This link joins shoulder and elbow of a 6 kg welding robot. Origin: shoulder axis in the robot's middle plane; x forward, y left, z up the link.

Interfaces:
- Shoulder reducer output, facing right at y −68: 128 mm spigot, twelve M10 threads on a 102 mm circle.
- Elbow reducer output at z 580, facing right at y −80: 92 mm spigot, eight M8 threads on a 70 mm circle.
- Round caps over both bolt circles, of 72 and 56 mm radius, seated at y −82 and −91.
- Two cable sleeves of about 17 mm, side by side, run up the right side at x −69. A flat strip covers them at y −141, held by M5 screws at x −69 ±31, z 200, 330 and 427.
- Zeroing pins of 4 mm: one from the turret at x 83.6, z −58.5, with the link upright; one of a gauge in the elbow hub's rim at y −79, 30° above straight back.
- The welding cable passes the rear inner edge when the forearm is folded back.

Loads: 1,500 N m peak at the shoulder, 610 N m at the elbow, and up to 680 N m bending it sideways whenever the base starts or stops.

The shoulder motor holds it up, so weight matters. Spatter; 1,500 a year.

Bending acts in both directions and weight costs motor torque, so the link is a hollow box in A356-T6, sand cast with a core. Mid-length it measures 136 x 68 mm with 9 mm walls. Three 42 mm windows on the inner side hold the core and let it out.

The hubs are the weak places, because the box ends there in a single web beside each reducer. The shoulder web is 21 mm thick. Taken alone, 177 mm wide, it sees 680,000/(177 × 21²/6) = 52 MPa from sideways bending. The box's walls run on past the hub as horns and share that load. The elbow web is 17 mm, and its horns meet it in fillets of 8 mm in front and 20 mm behind. The brief's elbow cap, 56 mm in radius, needs a milled seat of 58 mm, which would cut off the foot of the front fillet and leave a square step 2.5 mm high, where cracks can start. The seat is therefore 52 mm in radius, which clears the fillet by 1 mm, as a sand casting needs, and the cap's designer is asked for a cap of 50 mm radius; the bolt heads under the cap reach out only 41.5 mm. The brief's cap does not fit this link, as its edge would strike the front fillet, so the smaller cap must be agreed before the link is made.

A 46 mm channel, open to the right, takes both sleeves and widens toward each hub, where they bend. Both reducer seats are milled in one set-up, so the two axes stay parallel.

CAD program (CadQuery, mm):

```python
"""Lower arm."""

from math import cos, radians, sin, tan
import cadquery as cq

UP, DOWN, LEFT, FORE = (cq.Vector(*v) for v in ((0, 0, 1), (0, 0, -1), (0, 1, 0), (1, 0, 0)))
ARM_LONG = 580
STOCK = 2  # on the machined faces of castings
HEAVY_SHEET = 4
LEAD_IN = 0.5
PITCH = {4: 0.7, 5: 0.8, 8: 1.25}
CLEAR = {8: 9, 10: 11}
DOWEL = 4


def polar(radius, angle, z=0):
    return radius * cos(radians(angle)), z + radius * sin(radians(angle))


def ring(circle, count, z, first=0):
    """Evenly spaced spots (x, z) on a bolt circle."""
    return [polar(circle / 2, first + 360 * k / count, z) for k in range(count)]


def oblong(u0, u1, v0, v1, radius=0):
    return [(u0, v0, radius), (u1, v0, radius), (u1, v1, radius), (u0, v1, radius)]


def inset(corners, by, least=1):
    """The corners (u, v, radius) of an anticlockwise outline, moved inward."""
    moved = []
    for before, (u, v, radius), after in zip(corners[-1:] + corners[:-1], corners, corners[1:] + corners[:1]):
        into = (cq.Vector(u, v) - cq.Vector(*before[:2])).normalized()
        out = (cq.Vector(*after[:2]) - cq.Vector(u, v)).normalized()
        shift = UP.cross(into + out) * (by / (1 + into.dot(out)))
        moved.append((u + shift.x, v + shift.y, radius and max(radius - (by if into.cross(out).z > 0 else -by), least)))
    return moved


J2_MOUNT, J3_MOUNT = -68, -80  # y of the reducers' output faces
J2_ZERO = polar(102, -35)
J3_ZERO = cq.Vector(cos(radians(150)), 0, sin(radians(150)))
CHEEK_RADIUS = 110
ARM_ROWS = [(-25, -92, 86, -55, -68, 6, 2), (20, -99, 86, -55, -92, 10, 2), (60, -104, 73, -55, -112, 13, 2), (100, -110, 55, -55, -125, 15, 4),
            (150, -117, 32, -57, -132, 16, 10), (210, -125, 15, -60, -132, 16, 20), (290, -132, 4, -64, -132, 16, 29), (370, -131, 3, -68, -132, 16, 29),
            (450, -125, 15, -71, -132, 16, 20), (510, -112, 35, -73, -127, 15, 8), (555, -90, 63, -73, -115, 11, 3), (600, -64, 70, -73, -94, 6, 2)]
CHANNEL_MIDDLE, CHANNEL_WIDE, CHANNEL_FLOOR, STRIP_FACE, ARM_WALL = -69, 46, -106, -141, 9
STRIP_PAD = oblong(CHANNEL_MIDDLE - 40, CHANNEL_MIDDLE + 40, 186, 442, 10)
ELBOW_RADIUS, SHOULDER_WEB, ELBOW_WEB = 76, -80, -90
ELBOW_DISHES = ((0, 8), (24, 20))  # round the elbow cap: how far behind the axis, and the fillet in which each horn meets the web
SHOULDER_CAP, ELBOW_CAP = (72, -82), (50, -91)  # radius, y of its seat; the elbow cap's seat stays clear of the front horn's fillet
STRIP_SCREWS = [(CHANNEL_MIDDLE + x, z) for x in (-31, 31) for z in (200, 330, 427)]
CAP_SCREW_CIRCLE = {"shoulder": 66, "elbow": 40}


def outline(workplane, corners):
    """A closed wire through corners (u, v) or (u, v, radius)."""
    bends = []
    for before, corner, after in zip(corners[-1:] + corners[:-1], corners, corners[1:] + corners[:1]):
        at, radius = cq.Vector(*corner[:2]), corner[2] if len(corner) > 2 else 0
        back, on = (cq.Vector(*before[:2]) - at).normalized(), (cq.Vector(*after[:2]) - at).normalized()
        half = back.getAngle(on) / 2
        if radius:
            bends.append((at + back * (radius / tan(half)), at + (back + on).normalized() * (radius * (1 / sin(half) - 1)), at + on * (radius / tan(half))))
        else:
            bends.append((at,))
    end = bends[0][0]
    path = workplane.moveTo(end.x, end.y)
    for bend in bends:
        if (bend[0] - end).Length > 1e-6:
            path = path.lineTo(bend[0].x, bend[0].y)
        if len(bend) > 1:
            path = path.threePointArc((bend[1].x, bend[1].y), (bend[2].x, bend[2].y))
        end = bend[-1]
    return path.close()


def pad(start, end, corners, draft=0, edge=0):
    """An extrusion along y from start to end, with draft, and its far edge rounded."""
    near = outline(cq.Workplane("XZ", origin=(0, start, 0)), corners)
    if draft:
        far = outline(cq.Workplane("XZ", origin=(0, end, 0)), inset(corners, abs(end - start) * tan(radians(draft))))
        solid = cq.Workplane(obj=cq.Solid.makeLoft([near.val(), far.val()], True))
    else:
        solid = near.extrude(start - end)
    if edge:
        solid = solid.faces(">Y" if end > start else "<Y").edges().fillet(edge)
    return solid


def barrel(origin, section):
    """A section (radius, distance toward -y[, corner radius]) revolved about a line along y."""
    return outline(cq.Workplane(cq.Plane(origin, FORE, DOWN)), section).revolve(360, (0, 0, 0), (0, 1, 0))


def bore(spots, start, end, d):
    """Cylinders along y from start to end, at spots (x, z)."""
    return cq.Workplane("XZ", origin=(0, start, 0)).pushPoints(spots).circle(d / 2).extrude(start - end)


def tap(spots, face, m, depth, beyond):
    """Blind threads from a face that looks toward -y; the tap drill goes beyond them."""
    return bore(spots, face, face + depth, m).union(bore(spots, face, face + depth + beyond, m - PITCH[m]))


ARM_PADS = [(14, 165), (-106, 133), (2, 449), (-112, 478)]  # for the user's brackets
ARM_WINDOWS = [(-24, 205), (-32, 315), (-25, 425)]
ARM_HOLES = [(-78, 100), (-8, 112), (-80, 510), (-22, 500)]  # for the fixture


def arm_section(z, rear, front, inner, outer, radius, bevel, wall=0):
    lean = (inner - outer) * tan(radians(3))
    corners = [(rear + lean, outer, radius), (front - lean, outer, radius), (front, inner, 3), (rear + 90, inner, 80), (rear, inner - bevel, 3 + bevel / 3)]
    return outline(cq.Workplane("XY", origin=(0, 0, z)), inset(corners, wall, 3) if wall else corners).val()


def arm_channel():
    """The harness's channel under the guide strip; it opens like a trumpet toward each hub."""
    rear, front = CHANNEL_MIDDLE - CHANNEL_WIDE / 2, CHANNEL_MIDDLE + CHANNEL_WIDE / 2
    return [(-80, 30, 10), (30, 60, 10), (10, 116, 30), (front, 150, 30), (front, 474, 20), (8, 500, 20), (10, 560, 10), (rear, 560, 10), (rear, 110, 60)]


def lower_arm_body():
    body = cq.Workplane(obj=cq.Solid.makeLoft([arm_section(*row) for row in ARM_ROWS]))
    # The strip's pad, with a fillet where it meets the wall.
    body = (
        body.union(pad(-120, STRIP_FACE - STOCK, STRIP_PAD, 4))
        .edges(cq.selectors.BoxSelector((-109.5, -136, 184), (-28.5, -121, 444), boundingbox=True))
        .fillet(5)
    )
    for x, z in ARM_PADS:
        body = body.union(barrel((x, 0, z), [(0, 92), (6, 92), (14, 112), (13, 135, 3), (0, 135)]))
    # The walls run out as horns on both sides of each hub.
    body = body.cut(barrel((-8, 0, 14), [(0, -SHOULDER_WEB), (85.5, -SHOULDER_WEB, 8), (92, 150), (0, 150)]))
    for behind, root in ELBOW_DISHES:
        dish = barrel((-behind, 0, 0), [(0, -ELBOW_WEB), (59, -ELBOW_WEB, root), (62, 150), (0, 150)])
        body = body.cut(dish.rotate((0, 0, 0), (0, 1, 0), -24).translate((0, 0, ARM_LONG)))
    body = body.cut(pad(-150, CHANNEL_FLOOR, arm_channel(), 2, 5))
    for z, radius, inner, rim, (cap, face) in ((0, CHEEK_RADIUS, 52, 65, SHOULDER_CAP), (ARM_LONG, ELBOW_RADIUS, 70, -ELBOW_WEB, ELBOW_CAP)):
        body = body.union(barrel((0, 0, z), [(0, inner), (radius, inner), (radius - 0.5, rim, 3), (cap + 1, rim, 2), (cap, STOCK - face), (0, STOCK - face)]))
    return body


def lower_arm_room():
    return (
        cq.Workplane(obj=cq.Solid.makeLoft([arm_section(*row, ARM_WALL) for row in ARM_ROWS[3:10]]))
        .intersect(pad(-120, -40, oblong(-150, 60, 124, 486)))
        .cut(pad(-150, CHANNEL_FLOOR + ARM_WALL, inset(arm_channel(), -ARM_WALL - 6), edge=6))
        .union(bore(ARM_WINDOWS, -90, -45, 42))
    )


arm = lower_arm_body().cut(lower_arm_room())

# Seats of the reducers, each with a fit for the output flange
arm = arm.cut(barrel((0, 0, 0), [(0, 51), (96, 51), (96, 59), (64 + LEAD_IN, 59), (64, 59 + LEAD_IN), (64, -J2_MOUNT), (0, -J2_MOUNT)]))
arm = arm.cut(barrel((0, 0, ARM_LONG), [(0, 69), (71, 69), (71, 73), (46 + LEAD_IN, 73), (46, 73 + LEAD_IN), (46, -J3_MOUNT), (0, -J3_MOUNT)]))

# Faces of the guide strip and the caps
arm = arm.cut(pad(STRIP_FACE - 3, STRIP_FACE, inset(STRIP_PAD, -4)))
for z, (cap, face) in ((0, SHOULDER_CAP), (ARM_LONG, ELBOW_CAP)):
    arm = arm.cut(bore([(0, z)], face - 4, face, 2 * cap + 4))

# Output bolts, strip screws, fixture holes and cap screws
arm = (
    arm.cut(bore(ring(102, 12, 0, 15), SHOULDER_CAP[1], J2_MOUNT, CLEAR[10]))
    .cut(bore(ring(70, 8, ARM_LONG, 22.5), ELBOW_CAP[1], J3_MOUNT, CLEAR[8]))
    .cut(tap(STRIP_SCREWS, STRIP_FACE, 5, 12 - HEAVY_SHEET + 2 * PITCH[5], 2 * PITCH[5]))
    .cut(bore(ARM_HOLES, CHANNEL_FLOOR, CHANNEL_FLOOR + 54, 6.6))
    .cut(tap(ring(CAP_SCREW_CIRCLE["shoulder"], 2, 0, 90), SHOULDER_CAP[1], 4, 14 - 9 + 2 * PITCH[4], 2 * PITCH[4]))
    .cut(tap(ring(CAP_SCREW_CIRCLE["elbow"], 2, ARM_LONG, 90), ELBOW_CAP[1], 4, 14 - 9 + 2 * PITCH[4], 2 * PITCH[4]))
)

# Grease plugs: each shuts the outlet of a grease room, across from its nipple
arm = arm.cut(bore([(0, 0)], SHOULDER_CAP[1], J2_MOUNT, 8)).cut(bore([(0, ARM_LONG)], ELBOW_CAP[1], J3_MOUNT, 8))

# Dowels of the zero marks
arm = arm.cut(bore([J2_ZERO], J2_MOUNT + 16, J2_MOUNT + 3, DOWEL))
elbow_zero = cq.Plane(J3_ZERO * ELBOW_RADIUS + cq.Vector(0, -79, ARM_LONG), LEFT, J3_ZERO)
arm = arm.cut(cq.Workplane(elbow_zero).circle(DOWEL / 2).extrude(-8))

arm = arm.cut(tap(ARM_PADS, -135, 8, 12, 3))

# pin holes for the dogs that limit a range
arm = arm.cut(bore([polar(102, -a) for a in (-40, 57.5, 80, 102.5, 125)], J2_MOUNT + 3, J2_MOUNT + 8, 4))
arm = arm.cut(bore([polar(67, -a, ARM_LONG) for a in (-150, -120, -90, -60, -30)], ELBOW_WEB, ELBOW_WEB + 5, 4))

result = arm
```
